- Right wall of a robot's sealed hull, stepped round a moving tool lift.
- Datum: centre line, lower edge of the rear wall; x right, y forward, z up.
- Ends meet the rear wall's inner face at y = 3, outer side at x = 15, and the front wall's at y = 552, outer side at x = 141. Rim at z = 235.
- Floor edge: z = 0 to y = 280, then sloping to −53 at y = 340.
- Drive, at y = 400, z = 3: Ø58 nose, four M8 on a 76 circle, two M4 38 before and behind, a Ø6 dowel 38 above. 40 N m peak.
- Inside units, from y = 292 on: M4 pairs, ±18 in height, at (y, z) 305, 160; 400, 150; 305, 70.
- Facing rear: charging socket at x = 108, z = 117 (Ø29, M3 on a 29.4 square), M16 gland at x = 55, z = 148.
- The lift reaches y = 111. The socket's cap needs 69, a hand 60 more.
- 100 a year; wet.

The wall has to turn outwards and then forwards. Two opposite folds in one 3 mm 5052 sheet do that, so only its ends and lower edge need watertight welds. Inside radius is 4 mm.

The step stands at y = 250. Lift, hand and cap need 111 + 60 + 69 = 240 mm, and the inside units begin at 292.

The drive's bolts clamp the wall between flat faces, so it needs no boss. At 40 N m each of the four M8 bolts passes on 40/(4 × 0.038) = 263 N. The nose hole has 0.15 mm of play all round. The drive's seat is masked when the hull is powder coated, because paint there would creep under the bolts.

All holes sit in flat faces clear of the folds. The socket's M3 clinch nuts go in the sheet itself, so its screws need no loose nuts inside.

The model, in CadQuery:

```python
"""Hull side. The right side with its step."""

import math
import cadquery as cq

CLEAR = {3: 3.4, 4: 4.5, 5: 5.5, 6: 6.6, 8: 9, 10: 11}  # clearance holes, ISO 273 medium
CLINCH = {3: (4.2, 6.3, 1.5), 4: (5.4, 7.9, 2), 5: (6.4, 8.7, 2), 6: (8.7, 11, 4)}  # self-clinching nuts: hole, body, height
HULL_Y, HULL_Z = 345, 265
HULL_HALF, HULL_L, HULL_H = 141, 555, 235
HULL_T, HULL_R = 3, 4
HULL_IN = HULL_HALF - HULL_T
NOOK_X, STEP_Y = 15, 250  # the notch in which the lift stands
SUMP, SUMP_FROM, SUMP_TO = 53, 280, 340  # the floor drops round the gearboxes
SOCKET_AT, SOCKET_HOLE, SOCKET_SQUARE = (108, 117), 29, 29.4  # charging socket, MS3102 shell 20
GLAND_PLAY = 0.3
GLAND_AT = (55, 148)
FUSE_AT = (305, 160)
CONTACTOR_AT = (400, 150)
CHARGE_FUSE_AT = (305, 70)
WALL_UNIT_SCREWS = (-18, 18)  # one above the other
REAR_Y = 280
DRIVE = (465, 268)
NOSE_D = 58
DRIVE_PCD = 76
DOWEL_D = 6
DOWEL_AT = DRIVE_PCD / 2
HOUSING_SCREWS = (-DRIVE_PCD / 2, DRIVE_PCD / 2)


def polar(radius, degrees, about=(0, 0)):
    return about[0] + radius * math.cos(math.radians(degrees)), about[1] + radius * math.sin(math.radians(degrees))


def bolt_circle(pcd, about=(0, 0)):
    return [polar(pcd / 2, 45 + 90 * k, about) for k in range(4)]


def square(side, about=(0, 0)):
    return bolt_circle(side * math.sqrt(2), about)


HULL_DRIVE = (REAR_Y + DRIVE[0] - HULL_Y, DRIVE[1] - HULL_Z)


def side_wall_holes(*units):
    """What both side walls have: the drive's seat, and the screws of the units that hang there."""
    y, z = HULL_DRIVE
    screws = [(y + k, z) for k in HOUSING_SCREWS]
    screws += [(u, v + k) for u, v in units for k in WALL_UNIT_SCREWS]
    return (
        cq.Workplane("YZ", origin=(HULL_IN, 0, 0))
        .pushPoints([HULL_DRIVE]).circle(NOSE_D / 2 + 0.15)
        .pushPoints(bolt_circle(DRIVE_PCD, HULL_DRIVE)).circle(CLEAR[8] / 2)
        .pushPoints([(y, z + DOWEL_AT)]).circle(DOWEL_D / 2 + 0.2)
        .pushPoints(screws).circle(CLEAR[4] / 2)
        .extrude(HULL_T)
    )


def bends(*corners):
    """Selects the upright edges at two corners of the sheet."""
    first, second = [cq.selectors.NearestToPointSelector((x, y, (HULL_H - SUMP) / 2)) for x, y in corners]
    return first + second


# the bent sheet
side = (
    cq.Workplane("XY", origin=(0, 0, -SUMP))
    .polyline([
        (NOOK_X, HULL_T),
        (NOOK_X, STEP_Y),
        (HULL_HALF, STEP_Y),
        (HULL_HALF, HULL_L - HULL_T),
        (HULL_IN, HULL_L - HULL_T),
        (HULL_IN, STEP_Y + HULL_T),
        (NOOK_X - HULL_T, STEP_Y + HULL_T),
        (NOOK_X - HULL_T, HULL_T),
    ])
    .close()
    .extrude(SUMP + HULL_H)
    .edges(bends((NOOK_X, STEP_Y), (HULL_IN, STEP_Y + HULL_T)))
    .fillet(HULL_R)
    .edges(bends((NOOK_X - HULL_T, STEP_Y + HULL_T), (HULL_HALF, STEP_Y)))
    .fillet(HULL_R + HULL_T)
)

# the lower edge follows the keel
under_keel = (
    cq.Workplane("YZ")
    .polyline([
        (-1, 0),
        (SUMP_FROM, 0),
        (SUMP_TO, -SUMP),
        (HULL_L + 1, -SUMP),
        (HULL_L + 1, -2 * SUMP),
        (-1, -2 * SUMP),
    ])
    .close()
    .extrude(HULL_HALF)
)

# charging socket and cable gland in the step
step_holes = (
    cq.Workplane("XZ", origin=(0, STEP_Y + HULL_T, 0))
    .pushPoints([SOCKET_AT]).circle(SOCKET_HOLE / 2)
    .pushPoints(square(SOCKET_SQUARE, SOCKET_AT)).circle(CLINCH[3][0] / 2)
    .pushPoints([GLAND_AT]).circle((16 + GLAND_PLAY) / 2)
    .extrude(HULL_T)
)

result = (
    side.cut(under_keel)
    .cut(side_wall_holes(FUSE_AT, CONTACTOR_AT, CHARGE_FUSE_AT))
    .cut(step_holes)
)
```
